Between a walking robot's hip pitch drive and its hip roll drive sits this link, 200 a year. From the point where the two axes cross, the pitch drive's flange lies 41 mm away on its axis and the roll drive's 25 mm away on the other; both have a 12 mm pilot 2 mm high, six M3 threads on a 22 mm circle and two 3 mm dowels on that circle, on the line square to both axes. A separate far arm, 25 mm beyond the crossing on the roll axis, brings three M3 screws at −8, 0 and 8 mm and sliding holes for two 3 mm dowels at ±14 mm, all 38 mm from the roll axis. The roll unit, with its plates and screws, sweeps a 34 mm radius. Each drive gives up to 28 N m, and a landing adds 340 N at the roll axis.

The swept radius and the flange distance leave 7 mm for the bridge. I make it 6 mm thick, from 35 to 41 mm, so the turning unit passes with about 1 mm to spare.

One cheek, also 6 mm thick, is milled in one piece with the bridge from 7075. Leaving the other side open lets the roll unit enter before the far arm closes the fork.

- **Strength:** the pitch drive's 28 N m over 56 mm between cheek middles puts 500 N into each, and a landing 170 N more. The driven cheek also takes the roll drive's 28 N m. At the cheek's root that makes (670 × 35 + 28,000) / 1,296 = 40 MPa with a 36 mm width. Beside its flange the bridge is twisted, which is harder on it: (670 × 38 + 28,000) / (0.3 × 36 × 6²) gives about 140 MPa of shear, half of what 7075 yields at.
- **Screw heads:** on the bridge each head has its own 3 mm counterbore, because a proud head would be struck. On the cheek a single 29 mm recess takes all six. Both leave 3 mm under the heads.
- **Far arm:** threads 7 mm deep and reamed dowel holes open in the bridge's end face.

The model, in CadQuery:

```python
"""Hip yoke."""

import cadquery as cq

HIP_REACH = 41
PITCH = 0.5
CLEAR = 3.4
GRIP = 3
HEAD_ROOM = 6
EDGE, LEAD_IN = 1, 0.3
DOWEL, DOWEL_OUT = (3, 8), 3
DOWEL_DRILL, DOWEL_SEAT, DOWEL_SLIP = 2.8, 2.99, 3.02  # for an m6 pin: reamed tight in one piece and sliding in the other
GAP = 1
MOTOR_L = 17.5
COVER_L = 10

# the leg module
GEAR_L = 20.5
PILOT = 12
BOLT_CIRCLE, BOLT_COUNT = 22, 6
BACK = -GAP - GEAR_L - MOTOR_L - COVER_L
MID = (GAP - BACK) / 2  # half the room between a yoke's cheeks

CHEEK = 6
WIDTH, NOSE = 36, 18

dowels = [(-BOLT_CIRCLE / 2, 0), (BOLT_CIRCLE / 2, 0)]
cheek_screws = [(x * (WIDTH / 2 - 10), 0) for x in (-1, 0, 1)]
cheek_dowels = [(x * (WIDTH / 2 - 4), 0) for x in (-1, 1)]

# Cheek and wall
part = (
    cq.Workplane("XY", origin=(0, -NOSE, -MID))
    .box(WIDTH, HIP_REACH + NOSE, 2 * MID + CHEEK, centered=(True, False, False))
    .edges("|Z and <Y").fillet(NOSE - 3)
    .edges("|Z and >Y").fillet(2)
)
room = cq.Workplane("XY", origin=(0, -WIDTH, -MID)).box(
    2 * WIDTH, WIDTH + HIP_REACH - CHEEK, 2 * MID, centered=(True, False, False)
)
part = part.cut(room).faces(">Z").edges().chamfer(EDGE)

# Pilot, dowel and screw holes for the flange on the cheek, with the heads in a recess
cheek_flange = cq.Workplane(cq.Plane((0, 0, MID), (1, 0, 0), (0, 0, -1)))
cheek_top = cq.Workplane("XY", origin=(0, 0, MID + CHEEK))
part = (
    part.copyWorkplane(cheek_flange)
    .pushPoints([(0, 0)]).cskHole(PILOT, PILOT + 2 * LEAD_IN, 90, CHEEK)
    .copyWorkplane(cheek_top)
    .pushPoints([(0, 0)]).hole(BOLT_CIRCLE + 7, CHEEK - GRIP)
    .polarArray(BOLT_CIRCLE / 2, 90, 360, BOLT_COUNT).hole(CLEAR, CHEEK)
    .pushPoints(dowels).hole(DOWEL_SLIP, CHEEK)
)

# The same for the flange on the wall, with each head sunk
wall_flange = cq.Workplane("ZX", origin=(0, HIP_REACH, 0))
wall_inside = cq.Workplane("XZ", origin=(0, HIP_REACH - CHEEK, 0))
part = (
    part.copyWorkplane(wall_flange)
    .pushPoints([(0, 0)]).cskHole(PILOT, PILOT + 2 * LEAD_IN, 90, CHEEK)
    .copyWorkplane(wall_inside)
    .polarArray(BOLT_CIRCLE / 2, 90, 360, BOLT_COUNT)
    .cboreHole(CLEAR, HEAD_ROOM, CHEEK - GRIP, CHEEK)
    .pushPoints(dowels).hole(DOWEL_SLIP, CHEEK)
)

# Blind threads and dowel seats in the wall's end, with the drills going on beyond them
wall_end = cq.Workplane(cq.Plane((0, HIP_REACH - CHEEK / 2, -MID), (1, 0, 0), (0, 0, -1)))
part = (
    part.copyWorkplane(wall_end)
    .pushPoints(cheek_screws).hole(3, 7)
    .pushPoints(cheek_screws).hole(3 - PITCH, 7 + 1)
    .pushPoints(cheek_dowels).cskHole(DOWEL_SEAT, DOWEL_SEAT + 2 * LEAD_IN, 90, DOWEL[1] - DOWEL_OUT)
    .pushPoints(cheek_dowels).hole(DOWEL_DRILL, DOWEL[1] - DOWEL_OUT + 1)
)

result = part
```
